- A long cover on top of a narrow machine case. It hides the feet of four tubes and carries a small gear motor that stirs balls overhead.
- Datum: top of the case, z = 0; x = 0 at the main tube.
- Case top: steel, 56 mm wide, flat from x = -221 to 121; it can take nuts.
- Tubes through it: 47.625 mm at x = -176 and 0; 12.7 at 35; 19.05 at 98. It is lowered over them.
- Motor: shaft upwards at x = -111, body 32 mm wide and 25 deep, x -126 to -40 with its tags. Centring boss 10 mm; four M3 threads at x = -119 and -86, y = ±9. The shaft stands 14 mm above the motor's face.
- Coupling: underside at z = 49, must take at least 8 mm of shaft.
- The motor's lead leaves at x = -45.
- Torque 0.48 N m at most.
- 2,000 a year.

The coupling fixes the height. With the top at z = 46 it turns 3 mm clear of the deck and 0.6 mm over the motor's nearest screw heads. The motor hangs under the 2.5 mm top, so its shaft reaches 43.5 + 14 = 57.5 and stands 8.5 mm inside the coupling. Below the motor 18.5 mm stay free for its lead.

Loads are small: 0.48 N m over screws 33 mm apart is some 15 N. Moulded ABS is enough, as an open box with 2.5 mm walls and 1 degree of draft. It is 60 mm wide, so it covers the case's 56, and 328 long, past the outer tubes. Its rear end stands at x = 121, where the flat of the case ends. From there the case rounds down at 20 mm radius, and under a deck 7 mm longer a gap of up to 1.3 mm would show. The collar of the rear tube reaches only to x = 111, so the shorter deck still carries it.

Four M3 screws must reach the case through the full height. They sit at the bottom of 8 mm wells, at x = -139 and 64, in the gaps between tubes and motor. A driver reaches them from above, and only short screws are needed.

The tube holes are 0.3 to 0.6 mm wider than the tubes, so the deck slides down without scratching them. A 6 mm collar stands round the rear tube.

CAD program (build123d, mm):

```python
"""Deck."""

import functools
import math
from build123d import *

WALL = 2.5  # mouldings
CLEAR = {2.2: 2.5, 2.9: 3.2, 3: 3.4, 3.5: 3.9, 4: 4.5, 4.2: 4.6, 5: 5.5}  # clearance holes by screw
NECK_X = -176
COLUMN = (0, 47.625, 2.1, 50.8, 1.4)
CONDUIT = (35, 12.7, 0.9, 15.875, 1.4)
POST = (98, 19.05, 1.5, 25.4, 3)
CLAMPED = [(NECK_X, COLUMN[1]), COLUMN[:2], CONDUIT[:2], POST[:2]]
DECK_X0, DECK_X1, DECK_W, DECK_H = -207, 121, 60, 46  # the rear end stands where the case's top begins to round down
DECK_PLAN = [(DECK_X0, -DECK_W / 2, 29.5), (DECK_X1, -DECK_W / 2, 22), (DECK_X1, DECK_W / 2, 22), (DECK_X0, DECK_W / 2, 29.5)]
DECK_SCREWS = [(x, y) for x in (-139, 64) for y in (-15, 15)]
STIR_X = -111
WORM_BOSS, WORM_HOLES = 10, [(x, y) for x in (-25, 8) for y in (-9, 9)]


def outline(corners, inset=0):
    """A polygon through (x, y, corner radius), drawn in by inset."""
    with BuildSketch() as shape:
        Polygon(*[c[:2] for c in corners], align=None)
        for x, y, radius in corners:
            if radius:
                fillet(shape.vertices().sort_by_distance((x, y, 0))[0], radius)
        if inset:
            offset(amount=-inset)
    return shape.sketch


def prism(shape, z0, z1, draft=1.0, edge=0):
    """The shape stands on z0 and narrows by the draft towards z1, where its edge is rounded."""
    with BuildPart() as raised:
        extrude(shape, amount=abs(z1 - z0), taper=draft)
        if edge:
            fillet(raised.edges().group_by(Axis.Z)[-1], edge)
        if z1 < z0:
            mirror(about=Plane.XY, mode=Mode.REPLACE)
    return raised.part.translate((0, 0, z0))


def boss(d, z0, z1, draft=0.5):
    """A round of diameter d at z0 that narrows by the draft towards z1."""
    seat, high = Plane((0, 0, z0), x_dir=(1, 0, 0), z_dir=(0, 0, z1 - z0)), abs(z1 - z0)
    return Solid.make_cone(d / 2, d / 2 - high * math.tan(math.radians(draft)), high, seat) if draft else Solid.make_cylinder(d / 2, high, seat)


def rod(d, z0, z1):
    return boss(d, z0, z1, 0)


STIR_MOTOR_SCREWS = [(STIR_X - x, y) for x, y in WORM_HOLES]
DECK_WELL = (8, WALL)  # diameter, floor


@functools.cache
def deck_skin():
    with BuildPart() as skin:
        add(prism(outline(DECK_PLAN), 0, DECK_H, 1, 3))
        with Locations((POST[0], 0)):
            add(boss(POST[1] + 6.5, DECK_H - 1, DECK_H + 6, 1))
        with Locations(*DECK_SCREWS):
            add(boss(DECK_WELL[0], DECK_H + 1, DECK_WELL[1]), mode=Mode.SUBTRACT)
    return skin.part


with BuildPart() as deck:
    add(deck_skin())
    add(prism(outline(DECK_PLAN, WALL), 0, DECK_H - WALL, 1, 0.5), mode=Mode.SUBTRACT)
    with Locations(*DECK_SCREWS):
        add(boss(DECK_WELL[0] + 4, DECK_H - 1, 0))
        add(boss(DECK_WELL[0], DECK_H + 1, DECK_WELL[1]), mode=Mode.SUBTRACT)
        add(rod(CLEAR[3], 0, DECK_WELL[1]), mode=Mode.SUBTRACT)
    for x, d in CLAMPED:
        with Locations((x, 0)):
            add(boss(d + 0.6, DECK_H - WALL, DECK_H + 6, 1), mode=Mode.SUBTRACT)
    with Locations(*STIR_MOTOR_SCREWS):
        add(rod(CLEAR[3], DECK_H - WALL, DECK_H), mode=Mode.SUBTRACT)
    with Locations((STIR_X, 0)):
        add(rod(WORM_BOSS + 1, DECK_H - WALL, DECK_H), mode=Mode.SUBTRACT)

result = deck.part
```
